- Joins the tops of two steel uprights inside a generator's canopy, so that crane chains can't pull them together.
- Datum: the middle of an upright's top edge. The uprights are 8 mm plate, 44 mm wide, with inner faces 755 mm apart. The part is welded between them.
- Two M8 bolts in each upright, 13 mm either side of the middle and 20 mm down, stand 3 mm out of the inner face.
- Room along the set: from 2 mm on one side of the middle to 28 mm on the other, between roof fittings, but only to 23 mm in the last 10 mm before the uprights, where a canopy post's edge folds in. Downward: 80 mm.
- Load at each end: 2.7 kN inward, acting 43 mm above the datum.
- Needed: 3,000 a year, for damp air under a canopy.

The part is squeezed and bent at once. A hollow section suits both, and it also solves the bolts.

I take 20 x 40 x 2 mm tube, upright, with its top level with the uprights. Its middle lies 11 mm to one side. One bolt's tip then ends inside the hollow and the other passes clear, so the ends can be sawn square without notches.

The pull acts 63 mm above the tube's axis: 2,700 x 63 = 170 N m, or about 84 MPa. Compression adds 2,700 / 214 mm² = 13 MPa, and the 11 mm offset about 22. S235 is ample and welds easily. The length is 755 mm.

The part in build123d (millimetres):

```python
"""Arch beam. The origin is the tube's middle, halfway between the uprights: 11 mm to one side of the brief's datum and 20 mm below it."""

from build123d import *

CUT = Mode.SUBTRACT
HALF = 395
SHEET = 1.5
EYE_PLATE = 8
ARCH_BEAM = (20, 40, 2)
BASE_HALF = HALF - SHEET
ARCH_Y = BASE_HALF - 1.5 * EYE_PLATE


def facing(y):
    """The sketch plane (x, z) at y; it extrudes toward -y."""
    return Plane.XZ.offset(-y)


(wide, high, wall), half = ARCH_BEAM, ARCH_Y - EYE_PLATE / 2
with BuildPart() as beam:
    with BuildSketch(facing(0)):
        RectangleRounded(wide, high, 2 * wall)
        RectangleRounded(wide - 2 * wall, high - 2 * wall, wall, mode=CUT)
    extrude(amount=half, both=True)

result = beam.part
```
